The rear gate of a lift platform turns on a long upright pin beside its post. This piece holds the pin's upper end.

From the post's centre, the pin's axis is 42 mm to the rear and 5 mm away from the opening. The post is 40 mm square tube with a 2 mm wall, open at the top, and its top is where this piece sits. The pin is 16 mm thick, and a 24 mm washer lies on top. The gate's hinge parts end 1 mm below the post's top.

If a picker hangs on the gate's far end, the pin pulls sideways with 3.4 kN, in any direction from gate shut to wide open. Rain must stay out of the post. 200 a year.

One flat plate can be both bracket and lid. It lies on the post's top, closes the tube, and reaches out to the pin. Lying flat, it takes nothing from the 1 mm above the gate.

It is laser cut from 6 mm S235. With the gate shut, the pull acts 22 mm from the post's face and bends the plate in its own plane: 3.4 kN x 22 mm on a root 40 mm wide is 47 MPa. With the gate wide open the pull is straight, and the 17.7 mm of metal beside the hole sees 32 MPa.

The end round the pin has a radius of 17 mm, so the washer lies fully on it. The hole is 16.3 mm. On the post, the plate is flush with the tube's outer faces and has 3 mm corners, so it covers the whole wall, and the weld round it seals the post.

CAD program (CadQuery, mm):

```python
"""Upper gate lug."""

import math
import cadquery as cq

GATE_POST = (530, -800)
GATE_HINGE = (-535, -842)
GATE_LUG_T = 6
GATE_PIN = 16


def polar(centre, radius, angle):
    return centre[0] + radius * math.cos(angle), centre[1] + radius * math.sin(angle)


def tangent(centre, radius, point, side):
    """Where the line from point touches the circle: side = 1 is anticlockwise of the point, -1 clockwise."""
    way = math.atan2(point[1] - centre[1], point[0] - centre[0])
    return polar(centre, radius, way + side * math.acos(radius / math.dist(centre, point)))


HINGE_OFF = (GATE_HINGE[0] + GATE_POST[0], GATE_HINGE[1] - GATE_POST[1])

lug = (
    cq.Workplane("XY")
    .moveTo(-20, -20)
    .lineTo(*tangent(HINGE_OFF, 17, (-20, -20), 1))
    .threePointArc(polar(HINGE_OFF, 17, -math.pi / 2), tangent(HINGE_OFF, 17, (20, -20), -1))
    .lineTo(20, -20)
    .lineTo(20, 20)
    .lineTo(-20, 20)
    .close()
    .moveTo(*HINGE_OFF)
    .circle((GATE_PIN + 0.3) / 2)
    .extrude(GATE_LUG_T)
    .edges("|Z and >Y")
    .fillet(3)
)

result = lug
```
